- Weather skin round the insulated end of a boiler's steam drum, outdoors on the coast.
- Datum: the drum's axis, and the back of the end wall's cladding, from which distances run outward. The wool is 1,980 mm across and runs straight to 1,150 mm, where its domed end begins.
- The drum works at 262 °C; the skin may reach 60 °C.
- Pipes pass through it: 117 mm at 165 mm and 152 mm at 625 mm, both on top; 324 mm at 400 mm, below; 84 mm at 690 mm, 48° from the top toward the front.
- These pipes are welded in before the skin goes on. The 117, 152 and 84 mm ones end in flanges 210, 275 and 165 mm across, the last of which begins 67 mm above the skin. The 324 mm one runs on to the lower drum.
- The end wall's opening is 1,986 mm across.
- A jacket laps over the first 50 mm. Its screws lie at 25 mm, 45° to the front and 100° to the rear of the top.
- A domed cover laps over the last 50 mm. Two M6 studs on the drum, level with the wool, hold it at 1,125 mm, front and rear.
- Yearly need: 12.

This skin carries little but itself, so it is 0.8 mm aluminium, left bare because it doesn't rust. It weighs about 15.5 kg. Its three sheets are rolled to 1,981.6 mm outside and closed with riveted laps, which need no welding on such thin metal. It passes the end wall's opening with 2 mm all round.

A closed skin couldn't be put on: its openings of 123, 158 and 90 mm wouldn't pass flanges of 210, 275 and 165 mm, and the lower pipe is fixed at both ends. So the skin is parted along its whole length on three lines through the middles of the openings: on top, 48° to the front, and below. The three sheets are closed round the pipes with 30 mm laps, joggled inward by 1.3 mm, sealed and riveted. At 48° the upper sheet lies outside, so that rain runs over the lap. The aluminium rivets, 4 mm thick and 60 mm apart, keep clear of the openings and of the 50 mm at either end, where the jacket and the domed cover lie close.

A lap that followed the round opening past its middle would narrow to 67 mm at the 84 mm pipe, and not let it in. So the hidden edges are notched straight, 2 mm wider than the openings.

The length of 1,150 mm covers the straight part of the wool and gives both neighbours their 50 mm lap.

The pipe openings are 3 mm larger all round than the pipes, because the drum grows more than its skin. The studs hold the skin at its outer end, and the farthest pipe is 960 mm from them. There the drum moves 960 × 13 × 10⁻⁶ × 237 = 3.0 mm and the skin 960 × 23 × 10⁻⁶ × 35 = 0.8 mm. The difference of 2.2 mm fits.

But plain openings on top would leave rings 3 mm wide, through which rain would run into the wool. So each of the three upper ones has a 20 mm upstand of the same sheet, with a foot that reaches 15 mm from the opening and is sealed and riveted to the skin. It comes in halves, one on each sheet, to go on under the flange; sealant closes the 0.5 mm between them.

Each upstand needs a cone over it, which is asked of the pipes' designer: stainless steel sheet in halves, lapped and riveted, 135, 170 and 102 mm wide inside at the rims of the upstands round the 117, 152 and 84 mm pipes. It laps 15 mm down over the upstand and clears it by 5 mm all round. It is clamped to the pipe over graphite tape, which stands the 262 °C. On the 84 mm pipe cone and clamp may reach 42 mm above the skin, which leaves 25 mm for the nuts under the flange. Without the cones, rain still falls into the rings.

Two 7 mm holes pass the studs' M6 screws. Two 5 mm pilot holes take the jacket's tapping screws.

The model, in build123d, without the upstands' rivets, the sealant and the cones:

```python
"""Steam drum left barrel.

The origin lies on the drum's axis at the skin's outer end; Z runs outward, Y up and X to the front.
The back of the end wall's cladding is at Z = -1150.
The skin is three sheets, closed round the pipes and joined by the rivets in their laps.
The upstands' rivets and all sealant are left out.
"""

from math import asin, cos, degrees, radians, sin, sqrt
from build123d import *


class Drum:
    def __init__(self, *values):
        self.z, self.inner, self.outer, self.lagged, self.overhang, self.seam = values


class Row:
    """From the drums' plane; its lean into the water and the steam drum; its tubes on either side."""
    def __init__(self, *values):
        self.offset, self.foot, self.head, self.front, self.rear = values


class Flange:
    def __init__(self, *values):
        self.bore, self.neck, self.d, self.t, self.face, self.circle, self.count, self.hole = values


class Branch:
    def __init__(self, *values):
        self.x, self.angle, self.size, self.reach = values


LENGTH = 10400
DRUM_Y, WATER_Z, STEAM_Z = 7450, 1250, 9400
WALL_TUBE, HEADER, DOWNCOMER = (88.9, 5), (219, 12.5), (324, 12.5)  # outside diameter, wall
TUBE_R, HEADER_R = WALL_TUBE[0] / 2, HEADER[0] / 2
CROWN = 181  # from the back of the cladding to the tubes' crowns
WALL = CROWN + TUBE_R
BANK_HALF = 580
SLOPE = 3  # of floor, roof and end headers
STEAM = Drum(STEAM_Z, 800, 870, 990, 1150, 45)
WATER = Drum(WATER_Z, 450, 495, 590, 730, 135)
HEAD_SKIRT = 50
TUBE_SEAT = 89.4
PITCH, PANEL_TUBES, PANELS = 152, 16, 4
PANEL = PITCH * PANEL_TUBES
PANEL_X = [LENGTH / 2 + (k - PANELS / 2) * PANEL for k in range(PANELS)]
FIN_X = [PANEL_X[0] + k * PITCH for k in range(PANELS * PANEL_TUBES + 1)]
TUBE_X = [x + PITCH / 2 for x in FIN_X[:-1]]
FLOOR_X, END_X = TUBE_X[:len(TUBE_X) // 2:2] + TUBE_X[len(TUBE_X) // 2 + 1::2], [WALL, LENGTH - WALL]
WELD_GAP = 0.1
BANK_PITCH = 190
BANK_COLUMNS = 14
BANK_X = [LENGTH / 2 + (k - 0.5) * BANK_PITCH for k in range(BANK_COLUMNS)]  # astride the drums' middle seam
BANK_ROWS = [Row(140, 13.5, 8, BANK_X + END_X, BANK_X + END_X), Row(280, 27, 16, BANK_X, BANK_X), Row(445, 43, 26, BANK_X + END_X, BANK_X + END_X),
             Row(720, 60, 42, END_X, [])]  # the tubes at END_X cool the end plates
WALL_STUB = (168, 12.5)
DIVISION_STUB_X = (1600, 4000, 7800, 8800)
REAR_STUB_X = (2800, 7800)
SEAL_BAR_W, SEAL_BAR_AT = 80, 90  # a seal bar lies so far beside the stubs' axes
REAR_PIPE_X = (870, 3590)
DOWNCOMER_X = [-400, LENGTH + 400]
DN50 = Flange(50, 84, 165, 25.4, 92, 127, 8, 19)
DN80 = Flange(75, 117, 210, 31.8, 127, 168.3, 8, 22)
DN100 = Flange(100, 152, 275, 38.1, 157, 215.9, 8, 26)
DN200 = Flange(194, HEADER[0], 420, 55.6, 270, 349.2, 12, 32)
AUXILIARY, VENT, SAMPLE = Branch(-625, 0, DN100, 1190), Branch(-165, 0, DN80, 1310), Branch(-690, -48, DN50, 1090)
SAFETY = [Branch(x, 0, DN80, 1050) for x in (4250, 4800)]
FEED, DOSING, SKIMMER = Branch(11050, 112, DN100, 1150), Branch(10720, 100, DN50, 1150), Branch(10500, 91, DN50, 1150)
GAUGE, BLOWDOWN = Branch(10900, 0, DN50, 1050), Branch(10700, 180, DN50, 660)
BLOWER_SUPPLY = Branch(11350, 55, DN50, 1100)
STEAM_OUTLET = Branch(REAR_PIPE_X[1], 0, DN200, 1150)
LAP = 50
JACKET_T = 0.8
WOOL = 100
SCREW_HOLE = 7
SCREW_PILOT = 5
PARTINGS = (SAMPLE.angle, VENT.angle, 180)  # lines through the pipes' middles, from the top toward the rear
SHEET_LAP, JOGGLE_RUN, SEALANT = 30, 5, 0.5  # width of a lap, length of its joggle, room for sealant
UPSTAND, UPSTAND_FOOT = 20, 15  # height over the skin; reach of the riveted foot from the opening
RIVET, RIVET_AT = 4, range(70, 1100, 60)  # diameter; distances from the back of the cladding


def frame(origin, x_dir, z_dir):
    return Plane(origin, x_dir=x_dir, z_dir=z_dir).location


def across(x, y=0, z=0):
    """A place whose XY plane is the boiler's cross-section and whose Z runs along the drums."""
    return frame((x, y, z), (0, 1, 0), (1, 0, 0))


def ray(angle):
    return Vector(0, sin(radians(angle)), cos(radians(angle)))


def chord(radius, offset):
    """Half the chord of a circle at that offset from its centre."""
    return sqrt(radius ** 2 - offset ** 2)


def radial(drum, x, angle, radius):
    """A place on a drum whose Z points away from the axis."""
    return frame(Vector(x, DRUM_Y, drum.z) + ray(angle) * radius, (1, 0, 0), ray(angle))


def skin_sheet(drum, start, end):
    """One sheet between two parting lines. Its far edge is joggled inward, and runs on under the next sheet."""
    step, lap = (degrees(run / drum.lagged) for run in (JOGGLE_RUN, SHEET_LAP))
    with BuildPart() as part:
        with BuildSketch():
            with BuildLine():
                sides = []
                for radius in (drum.lagged, drum.lagged + JACKET_T):
                    sheet = CenterArc((0, 0), radius, 90 + start, end - start - step)
                    tongue = CenterArc((0, 0), radius - JACKET_T - SEALANT, 90 + end, lap)
                    Line(sheet @ 1, tongue @ 0)
                    sides.append((sheet @ 0, tongue @ 1))
                for edge in zip(*sides):
                    Line(*edge)
            make_face()
        extrude(amount=-drum.overhang)
    return part.part


def lap_notch(drum, place, d):
    """The room that a pipe needs to enter a hidden edge from the side; it spares the sheet outside."""
    with BuildPart() as part:
        with Locations(place * Pos(Y=1)):
            Box(d + 2, 2 * SHEET_LAP, WOOL, align=(Align.CENTER, Align.MIN, Align.CENTER))
        Cylinder(drum.lagged - SEALANT / 2, 3 * drum.overhang, mode=Mode.INTERSECT)
    return part.part


def upstand(drum, place, d):
    """Two half collars with their feet, each on its own sheet. They are bored with the opening."""
    with BuildPart() as part:
        with Locations(place):
            Cylinder(d / 2 + UPSTAND_FOOT, WOOL)
        Cylinder(drum.lagged + 2 * JACKET_T, 3 * drum.overhang, mode=Mode.INTERSECT)
        with Locations(place):
            Cylinder(d / 2 + JACKET_T, 2 * (UPSTAND + JACKET_T))
            Box(3 * d, SEALANT, 2 * WOOL, mode=Mode.SUBTRACT)
        Cylinder(drum.lagged + JACKET_T / 2, 3 * drum.overhang, mode=Mode.SUBTRACT)
    return part.part


def rivet_places(drum, openings):
    """Along the middle of each lap, clear of the openings and their upstands."""
    middle = degrees(SHEET_LAP / 2 / drum.lagged)
    spots = [Rot(Z=angle + middle) * Pos(0, drum.lagged, along - drum.overhang) * Rot(X=90) for angle in PARTINGS for along in RIVET_AT]
    return [spot for spot in spots if all((spot.position - place.position).length > d / 2 + UPSTAND_FOOT + RIVET for place, d in openings)]


def side_reach(drum):
    """From a drum's axis to those of the division and rear wall's headers beside it."""
    return chord(drum.outer, SEAL_BAR_AT) + SEAL_BAR_W + chord(HEADER_R, SEAL_BAR_AT)


def side_angle(drum):
    lean = degrees(asin(BANK_HALF / side_reach(drum)))
    return lean if drum is WATER else 180 - lean


def bank_angle(drum, row):
    return row.foot if drum is WATER else 180 - row.head


def drum_holes(drum):
    """Rows of radial holes: places along x, angle, diameter. The tube seats are reamed for expanding."""
    seats = [(places, side * bank_angle(drum, row)) for row in BANK_ROWS for side, places in ((-1, row.front), (1, row.rear))]
    welded = [(END_X, -90 - SLOPE, HEADER[0]), (DIVISION_STUB_X, -side_angle(drum), WALL_STUB[0]), (REAR_STUB_X, side_angle(drum), WALL_STUB[0])]
    if drum is WATER:
        seats, facing, branches = [*seats, (FLOOR_X, SLOPE - 90)], 0, [BLOWDOWN]
    else:
        seats, facing = [*seats, (TUBE_X, -90 - SLOPE)], 180
        branches = [AUXILIARY, VENT, SAMPLE, *SAFETY, STEAM_OUTLET, FEED, DOSING, SKIMMER, GAUGE, BLOWER_SUPPLY]
    welded += [(DOWNCOMER_X, facing, DOWNCOMER[0]), *[([b.x], b.angle, b.size.neck) for b in branches]]
    return [(places, angle, TUBE_SEAT) for places, angle in [*seats, (BANK_X, facing)]] + [(places, angle, d + 2 * WELD_GAP) for places, angle, d in welded]


def drum_ends(drum, overhang):
    """Places on the axis at both ends, Z outward and Y up."""
    return [frame((-overhang, DRUM_Y, drum.z), (0, -1, 0), (-1, 0, 0)), across(LENGTH + overhang, DRUM_Y, drum.z)]


def barrel_openings(drum, end):
    """What leaves a drum's overhang: places in the frame of its head, and diameters."""
    head = drum_ends(drum, drum.overhang)[end]
    return [(head.inverse() * radial(drum, x, angle, drum.lagged), d + 6)
            for places, angle, d in drum_holes(drum) for x in places if (x > LENGTH if end else x < 0)]


def lap_holes(drum, end, d):
    return [(drum_ends(drum, drum.overhang)[end].inverse() * place, d) for place in JACKET_SCREWS[end] if drum is STEAM]


def stud_places(radius):
    return [Pos(Z=-HEAD_SKIRT / 2) * Rot(Y=side * 90) * Pos(Z=radius) for side in (-1, 1)]


JACKET_SCREWS = [[radial(STEAM, x, angle, STEAM.lagged + 2 * JACKET_T) for angle in (-45, 100)] for x in (-LAP / 2, LENGTH + LAP / 2)]
drum = STEAM
end = 0

with BuildPart() as part:
    for a, b in zip(PARTINGS, (*PARTINGS[1:], PARTINGS[0] + 360)):
        add(skin_sheet(drum, a, b))
    for place, d in barrel_openings(drum, end):
        add(lap_notch(drum, place, d), mode=Mode.SUBTRACT)
        if place.position.Y > 0:  # rain reaches only the upper openings
            add(upstand(drum, place, d))
    with Locations(*rivet_places(drum, barrel_openings(drum, end))):
        Cylinder(RIVET / 2, 4 * JACKET_T)
    for place, d in barrel_openings(drum, end) + lap_holes(drum, end, SCREW_PILOT) + [(place, SCREW_HOLE) for place in stud_places(drum.lagged)]:
        with Locations(place):
            Cylinder(d / 2, WOOL, mode=Mode.SUBTRACT)

result = part.part
```
